The carriage of an air cylinder is an open channel, 20.1 mm wide inside, and each end needs a filler that stops its walls from being squeezed in. A 6.35 mm cross bolt runs through the channel 31 mm in from the end, 10 mm above two narrow ledges that leave an 18 mm trough between them. It is tightened to a pull of 3.9 kN.

On the end face, the filler must take an M5 screw level with the bolt, which holds a plastic cover. From below, 6 mm in from the end, it takes a 3.1 mm plastic peg 3 mm long that carries a guide shoe. The cover's tab rests on top, 20 mm above the ledges. Other moving parts begin 53 mm in from the end. Two go into each cylinder, 2,000 a year.

The channel's width and the height to the tab are both met by a standard 20 mm square bar, so I saw the block from drawn 6061-T6 and leave its four long sides as they come. Milling a special shape would add cost and no function.

In a 20.1 mm channel it leaves 0.1 to 0.23 mm, as h11 lets the bar be 0.13 mm under size. The bolt takes that up before the walls clamp on solid metal. The block is 48 mm long, which leaves 5 mm to the moving parts. It stands on the ledges with 1 mm of each side, so it can't turn about its single bolt.

The cross hole is 6.6 mm, 31 mm from the end. The M5 thread is 12 mm deep, and its pilot stops well short of that hole. A 3 mm hole underneath, 3.5 mm deep, grips the 3.1 mm peg without letting it bottom. The outside is anodised.

The model, in FreeCAD:

```python
"""End block. Its outer face is y = 0; z = 0 is the cross bolt's axis, 10 mm above the ledges."""

import math
import FreeCAD as App
import Part
from FreeCAD import Vector

POINT = 140  # angle of the drills' points
PITCH = {4: 0.7, 5: 0.8, 6: 1}  # ISO coarse threads
YOKE_L = 152
BOLT_PITCH = 30
BOLT_HOLE = 6.6
BOLT_YS = [(k - 1.5) * BOLT_PITCH for k in range(4)]
HOLD_L = 12
HOLD_HOLE = 3
HOLD_PEG_L = 3
EDGE = 0.5  # room past the peg's end
END_BLOCK, END_BLOCK_L, END_BLOCK_THREAD = 20, 48, 12  # drawn bar, h11


def point_length(d):
    return d / 2 / math.tan(math.radians(POINT / 2))


def stepped_hole(*steps):
    """A hole down -z through steps of (diameter, depth), which ends in the drill's point."""
    down = Vector(0, 0, -1)
    parts, top = [], 0
    for d, depth in steps:
        parts.append(Part.makeCylinder(d / 2, depth - top, Vector(0, 0, -top), down))
        top = depth
    d = steps[-1][0]
    parts.append(Part.makeCone(d / 2, 0, point_length(d), Vector(0, 0, -top), down))
    return parts[0].multiFuse(parts[1:]).removeSplitter()


def pilot_depth(m, depth):
    return depth + 2 * PITCH[m]


def tapped_hole(m, depth):
    return stepped_hole((m, depth), (m - PITCH[m], pilot_depth(m, depth)))


def facing(origin, way):
    """The place of a hole or screw whose mouth or head looks that way."""
    return App.Placement(origin, App.Rotation(Vector(0, 0, 1), way))


block = Part.makeBox(END_BLOCK, END_BLOCK_L, END_BLOCK, Vector(-END_BLOCK / 2, 0, -END_BLOCK / 2))

bolt_hole = Part.makeCylinder(
    BOLT_HOLE / 2,
    END_BLOCK + 2,
    Vector(-END_BLOCK / 2 - 1, YOKE_L / 2 + BOLT_YS[0], 0),
    Vector(1, 0, 0),
)
block = block.cut(bolt_hole)

end_hole = tapped_hole(5, END_BLOCK_THREAD)
end_hole.Placement = facing(Vector(0, 0, 0), Vector(0, -1, 0))
block = block.cut(end_hole)

peg_hole = stepped_hole((HOLD_HOLE, HOLD_PEG_L + EDGE))
peg_hole.Placement = facing(Vector(0, HOLD_L / 2, -END_BLOCK / 2), Vector(0, 0, -1))
block = block.cut(peg_hole)

result = block
Part.show(result)
```
